On a dividing head's spindle, the worm wheel is held endwise by two spacers, one on each side, and a lock nut squeezes the whole row. Measure from the wheel's mid-plane. Its hub faces are 10 mm either side. In front, the hub of a glass circle ends at 60 mm; behind, the inner ring of a ball bearing begins at 60 mm. That ring is 52.8 mm across outside, and the outer ring beside it stands still. The spindle is 41.98 mm in diameter here. A lip seal for a 50 mm shaft runs on the front spacer, 24 to 32 mm from the mid-plane, and keeps the worm's grease from the optics. The spindle turns slowly, by hand, and its centre may run out by only 0.005 mm. Two go in each head, so 400 a year.

Both gaps are 60 − 10 = 50 mm, so one part serves in front and behind. The seal sets the outside at 50 mm. That also suits the bearing: the spacer presses on the inner ring and stays clear of the fixed outer one.

What matters most is that the ends are parallel. The lock nut's force passes through them, and a tilted face would bend the spindle, which has only 0.005 mm of run-out to spend. The spacers are therefore turned from C45 and ground on the ends, and on the outside for the seal.

The bore is 42.1 mm. Its 0.12 mm of play lets the spacer slide on without jamming and find its seat from its end faces. At worst it sits 0.06 mm off centre, which a rubber lip follows. The outer edges have 1 mm chamfers, down to 48 mm. For the lip alone that is short: seal makers ask for a lead-in down to about 46.5 mm on a 50 mm shaft. The front spacer therefore goes through the seal under a greased, tapered fitting sleeve, so that its end neither cuts the lip nor turns it under.

CAD program (build123d, mm):

```python
"""Spacer. z = 0 is its front end, which lies 60 mm in front of the wheel's mid-plane on the front spacer and 10 mm behind it on the rear one."""

from build123d import *

WHEEL_BORE = 42
SPACER_D = 50
SPACER_L = 50


def half_section(*corners):
    """The half section of a turned piece: (diameter, z) or (diameter, z, chamfer) at each corner."""
    at = [Vector(c[0] / 2, 0, c[1]) for c in corners]
    points = []
    for k, c in enumerate(corners):
        sides = (at[k - 1], at[(k + 1) % len(at)])
        points += [at[k] + (s - at[k]).normalized() * c[2] for s in sides] if len(c) > 2 else [at[k]]
    return Face(Wire.make_polygon(points))


class Turned(BasePartObject):
    """A half section revolved about z."""

    def __init__(self, *corners, mode=Mode.ADD):
        super().__init__(Solid.revolve(half_section(*corners), 360, Axis.Z), mode=mode)


with BuildPart() as p:
    Turned((WHEEL_BORE + 0.1, 0), (SPACER_D, 0, 1), (SPACER_D, SPACER_L, 1), (WHEEL_BORE + 0.1, SPACER_L))

result = p.part
```
